This is the fixed body of a vertical lift with 150 mm stroke, carrying 2 kg hung 129 mm in front of its lead screw. Datum: the screw's axis and the body's lower end, x to the rear.

Two roller rails (251 long, 8 high, 10 wide, M3 every 33 mm at y = ±22, heights 34 to 265) need their roller lines at x = -1.5, y = ±28. Moving rails pass outside them, back to x = 2.5, and beyond y = ±38 the carriage's sides come back to x = 3. Screw bearings sit in 28 mm wide blocks, fixed from behind by M3 at y = ±10.5, heights 43, 51 and 269. A Ø25 coupling turns up to height 32. The motor's plate joins below with M4 at y = ±22.5 and Ø3 dowels at ±17, all at x = 9. Two uprights touch the back at x = 15, with M4 at y = ±32.5, heights 44, 148 and 252. On the -y side, limit sensors sit at heights 60 and 224.5, each on two M3 at x = 11.5, 7 mm above and below, and the upper one's Ø2.5 lead must pass a moving flag. A strip that shuts this lead in takes M3 at x = 11.5, heights 85 and 160, and a side cover takes M3 at x = 8.5, heights 14 and 266. 40 a year.

Smooth travel depends on both rails being parallel to each other and to the screw. So rail seats, shoulders and bearing channel are all milled in one set-up from one 6061 bar, 275 x 88 mm.

The seats lie at x = 2.5, and two ribs from y = 14 to 18 are the shoulders that the rails are pushed against. Between the ribs runs the 28 mm channel, which centres the bearing blocks. Its floor at x = 11 leaves 4 mm for their screws.

The coupling reaches 12.5 mm behind the axis, deeper than that floor, so the lower 35 mm of the channel is cut right through. Outside the seats the face drops back to x = 3.5, 1 mm behind the moving rails and 0.5 mm behind the carriage's sides, and the M4 heads there are sunk 4.5 mm to let them pass.

A groove 3 x 3 mm in the side takes the upper sensor's lead out of the flag's way.

The model, in build123d:

```python
"""Stage body."""

from collections import namedtuple
from math import copysign
from build123d import *

PITCH = {3: 0.5, 4: 0.7, 5: 0.8, 6: 1.0, 8: 1.25}  # ISO 261 coarse
TAP_DRILL = {3: 2.5, 4: 3.3, 5: 4.2, 6: 5.0, 8: 6.8}
CLEARANCE = {3: 3.4, 4: 4.5, 5: 5.5, 6: 6.6}  # ISO 273 medium
COUNTERBORE = {3: 6.5, 4: 8, 5: 10, 6: 11}
SINK = {3: 3.3, 4: 4.5, 5: 5.5, 6: 6.5}  # depth that hides a cap head
SUNK_HEAD = 2.24  # ISO 10642 head, in diameters
PILOT_PITCHES = 2  # a blind tap drill runs so far past its thread
LEAD_IN = 0.5
DOWEL_PLAY = 0.02
SENSOR_EARS = 14
SENSOR_BACK = 3.5
GUSSET_X = -11
GUSSET_T = 8
WEB_W = 57
GUSSET_Y = (WEB_W + GUSSET_T) / 2
STROKE, SCREW_X = 150, -26
LIMIT_PAST, TOP_MADE, OVERRUN = 1, 0.5, 2  # the lower sensor trips past the stroke, the upper one a stopping way before its end; the buffers stand past both ends
STAGE_L, STAGE_W = 275, 88
STAGE_BACK = GUSSET_X - SCREW_X
STAGE_FACE, STAGE_RIB, STAGE_FLOOR, STAGE_CHANNEL = 3.5, -5, 11, 28
STAGE_NOTCH_H, NOTCH_R = 35, 5
STAGE_SCREW_Z = (44, 148, 252)
RAIL_X = -1.5
RAIL_Y = 28
RAIL_H = 8
RAIL_W = 10
RAIL_PITCH = 33
RAIL_END = 10
FIXED_HOLES = 8
MOVING_HOLES = 6
FIXED_HOLE_Y = 22
FIXED_L, CARRIAGE_L = [2 * RAIL_END + RAIL_PITCH * (n - 1) for n in (FIXED_HOLES, MOVING_HOLES)]
MOTOR_PLATE_SCREWS, MOTOR_PLATE_DOWELS = [[(9, -y), (9, y)] for y in (22.5, 17)]
SUPPORT_Z = 39
SUPPORT_SCREW_Y = 10.5
SUPPORT_SCREWS = [(y, z) for y in (-SUPPORT_SCREW_Y, SUPPORT_SCREW_Y) for z in (4, 12)]
TOP_BLOCK_H = 12
TOP_BLOCK_Z = STAGE_L - TOP_BLOCK_H
TOP_BLOCK_SCREWS = [(y, TOP_BLOCK_H / 2) for y in (-SUPPORT_SCREW_Y, SUPPORT_SCREW_Y)]
LOW_BUFFER_H = 7
CARRIAGE_Z = STROKE + OVERRUN + LOW_BUFFER_H
FLAG_W = 14
FLAG_Z = 59
LIMIT_X = STAGE_BACK - SENSOR_BACK
LIMIT_Z = (CARRIAGE_Z + FLAG_Z - FLAG_W / 2 - STROKE - LIMIT_PAST, CARRIAGE_Z + FLAG_Z + FLAG_W / 2 - TOP_MADE)
LEAD_WAY, LEAD_WAY_W, LEAD_WAY_DEEP = [(12, 206), (6.5, 166, 20), (6.5, 32)], 3, 3  # x, z and bend: the upper sensor's lead lies in a groove
LEAD_COVER_SCREWS = [(LIMIT_X, z) for z in (85, 160)]
COVER_SCREW_X, COVER_SCREW_Z = 8.5, (14, 266)
Holes = namedtuple("Holes", "kind size way points depth blind sink", defaults=(False, 0))
WAYS = {"+X": (1, 0, 0), "-X": (-1, 0, 0), "+Y": (0, 1, 0), "-Y": (0, -1, 0), "+Z": (0, 0, 1), "-Z": (0, 0, -1)}


def on(way, level, points):
    """A face's side and its points; each point gives the two coordinates that lie in the face."""
    k = "XYZ".index(way[1])
    return way, [(*p[:k], level, *p[k:]) for p in points]


def both(a, others):
    return [(s * a, b) for s in (-1, 1) for b in others]


def row(count, pitch, middle=0):
    return [middle + (k - (count - 1) / 2) * pitch for k in range(count)]


FIXED_Z = STAGE_L - FIXED_L / 2
RAIL_SEAT = RAIL_X + RAIL_H / 2
STAGE_HOLES = {
    "gussets": Holes("clear", 4, *on("-X", STAGE_FACE, both(GUSSET_Y, STAGE_SCREW_Z)), STAGE_BACK - STAGE_FACE, sink=SINK[4]),
    "rails": Holes("tap", 3, *on("-X", RAIL_SEAT, both(FIXED_HOLE_Y, row(FIXED_HOLES, RAIL_PITCH, FIXED_Z))), STAGE_BACK - RAIL_SEAT),
    "blocks": Holes("clear", 3, *on("+X", STAGE_BACK, [(y, z + SUPPORT_Z) for y, z in SUPPORT_SCREWS] + [(y, z + TOP_BLOCK_Z) for y, z in TOP_BLOCK_SCREWS]), STAGE_BACK - STAGE_FLOOR),
    "motor plate": Holes("tap", 4, *on("-Z", 0, MOTOR_PLATE_SCREWS), 11, True),
    "dowels": Holes("ream", 3 + DOWEL_PLAY, *on("-Z", 0, MOTOR_PLATE_DOWELS), 7, True),
    "limits": Holes("tap", 3, *on("-Y", -STAGE_W / 2, [(LIMIT_X, z) for at in LIMIT_Z for z in row(2, SENSOR_EARS, at)]), 7, True),
    "lead cover": Holes("tap", 3, *on("-Y", -STAGE_W / 2, LEAD_COVER_SCREWS), 7, True),
    "cover": Holes("tap", 3, *on("-Y", -STAGE_W / 2, [(COVER_SCREW_X, z) for z in COVER_SCREW_Z]), 8, True)}
HIGH = (Align.CENTER, Align.CENTER, Align.MAX)


def mouths(holes):
    return [Plane(p, z_dir=WAYS.get(holes.way, holes.way)).location for p in holes.points]


def drill(table):
    """Cuts a table's holes into the part being built."""
    for holes in table.values():
        d, deep = holes.size, holes.depth
        steps = {"tap": [(d, deep)], "ream": [(d, deep)], "drill": [(d, deep)]}.get(holes.kind) or [(CLEARANCE[d], deep)]
        if holes.kind == "tap" and holes.blind:
            steps.append((TAP_DRILL[d], deep + PILOT_PITCHES * PITCH[d]))
        if holes.sink:
            steps.append((COUNTERBORE[d], holes.sink))
        with Locations(*mouths(holes)):
            for across, depth in steps:
                Cylinder(across / 2, depth, align=HIGH, mode=Mode.SUBTRACT)
            if holes.kind == "sunk":
                Cone(d / 2, SUNK_HEAD * d / 2, (SUNK_HEAD - 1) * d / 2, align=HIGH, mode=Mode.SUBTRACT)


def block(x, y, z, mode=Mode.ADD):
    """A box between two limits on each axis."""
    with Locations((sum(x) / 2, sum(y) / 2, sum(z) / 2)):
        Box(abs(x[1] - x[0]), abs(y[1] - y[0]), abs(z[1] - z[0]), mode=mode)


def span(size):
    return -size / 2, size / 2


def outline(points, plane=Plane.XZ):
    """A sketch of a polygon; a third number rounds that corner."""
    with BuildSketch(plane) as sketch:
        Polygon(*[p[:2] for p in points], align=None)
        for p in points:
            if len(p) > 2:
                fillet(sketch.vertices().sort_by_distance(p[:2])[0], p[2])
    return sketch.sketch


def slot(path, width, plane):
    """A sketch of a slot with one bend; the path's middle point has the bend's radius."""
    with BuildLine() as line:
        FilletPolyline(*[p[:2] for p in path], radius=path[1][2])
    with BuildSketch(plane) as sketch:
        SlotArc(line.wire(), width)
    return sketch.sketch


def channel(width, floor, mouth, length):
    """A groove along z with a lead-in on both edges; floor and mouth are levels in x."""
    half = [(mouth, width / 2 + LEAD_IN), (mouth + copysign(LEAD_IN, floor - mouth), width / 2), (floor, width / 2)]
    extrude(outline(half + [(x, -y) for x, y in reversed(half)], Plane.XY), length, dir=(0, 0, 1), mode=Mode.SUBTRACT)


def notch(width, height, radius, x):
    """An opening through the piece along x, open at its lower end."""
    extrude(outline([(-width / 2, -1), (width / 2, -1), (width / 2, height, radius), (-width / 2, height, radius)], Plane.YZ), x, both=True, mode=Mode.SUBTRACT)


length, groove = (0, STAGE_L), slot(LEAD_WAY, LEAD_WAY_W, Plane.XZ.offset(STAGE_W / 2))
with BuildPart() as stage:
    block((STAGE_FACE, STAGE_BACK), span(STAGE_W), length)
    block((RAIL_SEAT, STAGE_FACE), span(2 * RAIL_Y), length)  # seats of the fixed rails
    block((STAGE_RIB, RAIL_SEAT), span(2 * (RAIL_Y - RAIL_W)), length)  # their shoulders
    channel(STAGE_CHANNEL, STAGE_FLOOR, STAGE_RIB, STAGE_L)  # for the lead screw and its blocks
    notch(STAGE_CHANNEL, STAGE_NOTCH_H, NOTCH_R, STAGE_BACK)  # room for the coupling
    extrude(groove, LEAD_WAY_DEEP, dir=(0, 1, 0), mode=Mode.SUBTRACT)  # for a sensor's lead
    drill(STAGE_HOLES)

result = stage.part
```
